Inside a gamma camera's head, one frame carries the crystal, the lead shield and the side walls. Design it; ten a year. Positions are from the crystal's middle.

- Clear window 484 x 726 mm.
- Below: lead skirt, 515 x 757 mm outside, which also lines the window; under it the crystal flange with M5 screws at (±248, ±90), (±248, ±270), (0, ±369) and (±160, ±369); collimator on two pegs with 10 mm shanks at (50, ±395); electrical contact of 16 mm at (-50, -389).
- Above: lead tub, 8 mm wall, round the window; 12 mm cheeks at x ±258.5 with M6 threads at y ±45, ±135, ±225, ±315 and 6 mm dowels at y ±350.
- Corner posts at (±247, ±390.5), with 12 mm rods through them and M5 threads (-7, 12) and (7, -12) off centre; middle posts at (0, ±403), M5 threads at x ±12.
- The fork's arms stand at x ±330.
- Crystal, shield and tubes: 95 kg. The short sides may sag 0.2 mm, as the crystal is brittle.

The crystal must lie flat, so I take 15 mm S235 plate, laser-cut to 540 x 830 mm and ground on both faces. The long sides are only 28 mm wide, but the cheeks stiffen them. The short sides are 52 mm wide and span 517 mm freely. Their share of the load, about 186 N, bends them by 0.11 mm. Aluminium of the same size would give about 0.3 mm, which is too much.

All holes are made in one jig, since cheeks, pegs and crystal must agree. Dowels and pegs get reamed holes for a press fit. The dowels set the cheeks in line.

Screws into cheeks and posts come from below, and their heads are sunk, because lead shield and collimator close against that face. Under an M6 head 8.5 mm of plate remains. The crystal's M5 threads go right through. The outer edges are chamfered by 0.4 mm, as hands meet them.

CAD program (build123d, mm):

```python
"""Head frame."""

from build123d import *

CLEAR = {3: 3.4, 4: 4.5, 5: 5.5, 6: 6.6, 8: 9, 10: 11, 12: 13.5, 16: 17.5}
CAP_HEAD = {3: (5.5, 2.5), 4: (7, 3), 5: (8.5, 4), 6: (10, 5), 8: (13, 6), 10: (16, 8), 12: (18, 10)}  # ISO 4762: head, key
EDGE_BREAK = 0.4  # on cut edges that a hand meets
HEAD_W = 540
HEAD_L = 830
FRAME_T = 15
CRYSTAL_SCREWS = [(s * 248, y) for s in (-1, 1) for y in (-270, -90, 90, 270)] + [(x, s * 369) for s in (-1, 1) for x in (-160, 0, 160)]
TUB = (484, 726)
HEAD_CHEEK_T = 12
CHEEK_FOOT_Y, CHEEK_DOWEL_Y, CHEEK_DOWEL, CHEEK_ROOF_Y = (45, 135, 225, 315), 350, (6, 20), (110, 330)  # the dowels set the two cheeks in line
CORNER_POST = 35
MID_POST = (60, 10)
CORNER_POST_FEET, MID_POST_FEET = [(-7, 12), (7, -12)], [(-12, 0), (12, 0)]
SKIN_X, SKIN_Y = 264.5, 408  # inside of the skin
PEGS = [(50, y) for y in (-395, 395)]
PEG_SHANK = (10, 14)
MAT_CONTACT = (-50, -389)
MAT_SOCKET_D = 16
LOCKS = [(x * (SKIN_X - CORNER_POST / 2), y * (SKIN_Y - CORNER_POST / 2)) for x in (-1, 1) for y in (-1, 1)]
ROOF_SCREWS, CHEEK_FEET, CHEEK_DOWELS = [[(u * (SKIN_X - HEAD_CHEEK_T / 2), v * y) for y in ys for u in (-1, 1) for v in (-1, 1)] for ys in (CHEEK_ROOF_Y, CHEEK_FOOT_Y, [CHEEK_DOWEL_Y])]
MID_POSTS = [(0, s * (SKIN_Y - MID_POST[1] / 2)) for s in (-1, 1)]
POST_FEET = [(x + u, y + v) for posts, feet in ((LOCKS, CORNER_POST_FEET), (MID_POSTS, MID_POST_FEET)) for x, y in posts for u, v in feet]
DOWN = (Align.CENTER, Align.CENTER, Align.MAX)
Z = Vector(0, 0, 1)


def on(point, normal, x_dir=None):
    """A place on a face: z looks out of it."""
    return Plane(origin=point, x_dir=x_dir, z_dir=normal).location


def at_height(points, z):
    return [Pos(x, y, z) for x, y in points]


def drill(places, d, depth):
    with Locations(*places):
        Cylinder(d / 2, depth, align=DOWN, mode=Mode.SUBTRACT)


def counterbore(places, d, depth):
    drill(places, CLEAR[d], depth)
    drill(places, CAP_HEAD[d][0] + 2, d + 0.5)


def break_edges(plate, sides=(0, -1)):
    """Chamfers the outline of a plate's lower (0) and upper (-1) face."""
    faces = plate.faces().sort_by(Axis.Z)
    chamfer([edge for side in sides for edge in faces[side].outer_wire().edges()], EDGE_BREAK)


def head_frame_outline():
    with BuildSketch() as outline:
        RectangleRounded(HEAD_W, HEAD_L, 8)
        RectangleRounded(*TUB, 12, mode=Mode.SUBTRACT)
    return outline.sketch


with BuildPart() as frame:
    extrude(head_frame_outline(), FRAME_T)
    break_edges(frame)
    for points, d in ((CHEEK_FEET, 6), (POST_FEET, 5)):
        counterbore([on((x, y, 0), -Z) for x, y in points], d, FRAME_T)
    for points, d in ((LOCKS, CLEAR[12]), (CRYSTAL_SCREWS, 5), (CHEEK_DOWELS, CHEEK_DOWEL[0] - 0.02), (PEGS, PEG_SHANK[0] - 0.02), ([MAT_CONTACT], MAT_SOCKET_D)):
        drill(at_height(points, FRAME_T), d, FRAME_T)

result = frame.part
```
